Two of these tie the side walls of a robot base together and carry both table drives. Put the datum at the middle of the part, x across the machine, y to the rear, z up.

The walls' inner faces are at x ±284. Each wall has two clearance holes for M6 at y ±10, z 0, and between them a slip hole for a 5 mm pin. Further down, at z −74, the walls are screwed to a steel floor. The drives rest on top at z 10, centred on x ±120. Each is bolted down by M5 screws 35.5 either side of its centre, at y 0. Each has a slip hole for a 5 mm pin at y 12; these lie at x −98 and 142.

With its table at the rear end of travel, a drive puts 96 N of payload on one bar, and both tables can be there at once. The sag from that should stay under 0.2 mm. The bars also set how far apart and how square the walls stand. The place is enclosed and dry; 600 a year.

The length sets the machine's width and squareness, so it matters most: 568, with both ends milled. The rest can stay as stock, which makes standard 40 × 20 flat bar in 6061-T6 the cheap choice. No coat is needed inside a dry base.

With free ends, 96 N at 164 from one wall bends it by 96 × 164² × 404² / (3 × 69,000 × 26,700 × 568) = 0.13 mm. With both tables at the rear, each drive would sink 96 × 164² × (3 × 568 − 4 × 164) / (6 × 69,000 × 26,700) = 0.24 mm, which is too much. So the bar relies on its bolted ends. Held rigid, each would take 96 × 164 × 404 / 568 = 11,200 N mm, or 11 N m. Just 5 N m takes off 5,000 × 164 × 404 / (2 × 69,000 × 26,700) = 0.09 mm and leaves 0.15. Two M6 bolts tightened to 5 kN each keep the 20 high end face shut up to 10,000 × 20 / 6 = 33,000 N mm, or 33 N m, and the floor keeps the walls from tilting.

Each end has two M6 threads 14 deep, with a pressed 5 mm pin between them. The pin sets the height, and the bolts beside it keep the bar from turning. The top has four M5 threads 12 deep and one pin for each drive. The pins stand 12 behind the bolt line, clear of the threads. All pins are pressed in here and slip into their neighbours, so walls and drives lift off without pulling a pin.

The model, in CadQuery:

```python
"""Cross bar."""

import cadquery as cq

PITCH = {2.5: 0.45, 3: 0.5, 4: 0.7, 5: 0.8, 6: 1, 8: 1.25, 10: 1.5, 12: 1, 14: 1, 6.35: 0.907, 9.728: 0.907, 13.157: 1.337}  # M12 and M14 are fine threads
G18, G14, UNF = 9.728, 13.157, 6.35  # ISO 228 pipe threads G1/8 and G1/4; 1/4-28 UNF
CORE = {**{d: round(d - p, 2) for d, p in PITCH.items()}, 8: 6.8, UNF: 5.5, G18: 8.8, G14: 11.8}  # tap drills
DOWEL = {3: (10, 6), 4: (10, 6), 5: (16, 10)}  # ISO 8734 pins: length, and how deep they are pressed in
TIGHT = 0.02
REAM = 0.2
BOTH = (-1, 1)
BASE_W = 608
HALF = BASE_W / 2
SIDE_T = 20
SIDE_IN = HALF - SIDE_T
BAR_W, BAR_H, BAR_Y, BAR_BOLT = 40, 20, (60, 385), 10  # cross bars
BAR_DOWEL, BED_DOWEL = 5, (12, -22)  # one in each end of a bar, and one for each Y bed: behind the bar's middle and across the bed
Y_SPACING = 240
Y_MID = 306
Y_BED_SCREWS = [(y - Y_MID, s * 35.5) for y in BAR_Y for s in BOTH]


def drilled(part, places, d, depth):
    return part.cut(places.circle(d / 2).extrude(-depth))


def tapped(part, places, d, depth):
    """A blind thread at its major diameter, with three pitches of tap drill below it."""
    part = drilled(part, places, d, depth)
    return drilled(part, places, CORE[d], depth + 3 * PITCH[d])


def reamed(part, places, d, depth):
    """A blind reamed hole; its pilot drill runs 0.5 deeper."""
    part = drilled(part, places, d, depth)
    return drilled(part, places, round(d - REAM, 1), depth + 0.5)


def dowel_seat(part, places, d):
    return reamed(part, places, d - TIGHT, DOWEL[d][1] + 0.5)


BAR_TOP_DOWELS = [(side * Y_SPACING / 2 - BED_DOWEL[1], BED_DOWEL[0]) for side in BOTH]


def make_cross_bar():
    part = cq.Workplane("XY").box(2 * SIDE_IN, BAR_W, BAR_H)
    for side in BOTH:
        end = cq.Plane(origin=(side * SIDE_IN, 0, 0), xDir=(0, 1, 0), normal=(side, 0, 0))
        part = tapped(part, cq.Workplane(end).pushPoints([(s * BAR_BOLT, 0) for s in BOTH]), 6, 14)
        part = dowel_seat(part, cq.Workplane(end).pushPoints([(0, 0)]), BAR_DOWEL)
    top = cq.Plane(origin=(0, 0, BAR_H / 2), xDir=(1, 0, 0), normal=(0, 0, 1))
    part = dowel_seat(part, cq.Workplane(top).pushPoints(BAR_TOP_DOWELS), BAR_DOWEL)
    screws = [(side * Y_SPACING / 2 + y, 0) for side in BOTH for _, y in Y_BED_SCREWS[:2]]
    return tapped(part, cq.Workplane(top).pushPoints(screws), 5, 12)


result = make_cross_bar()
```
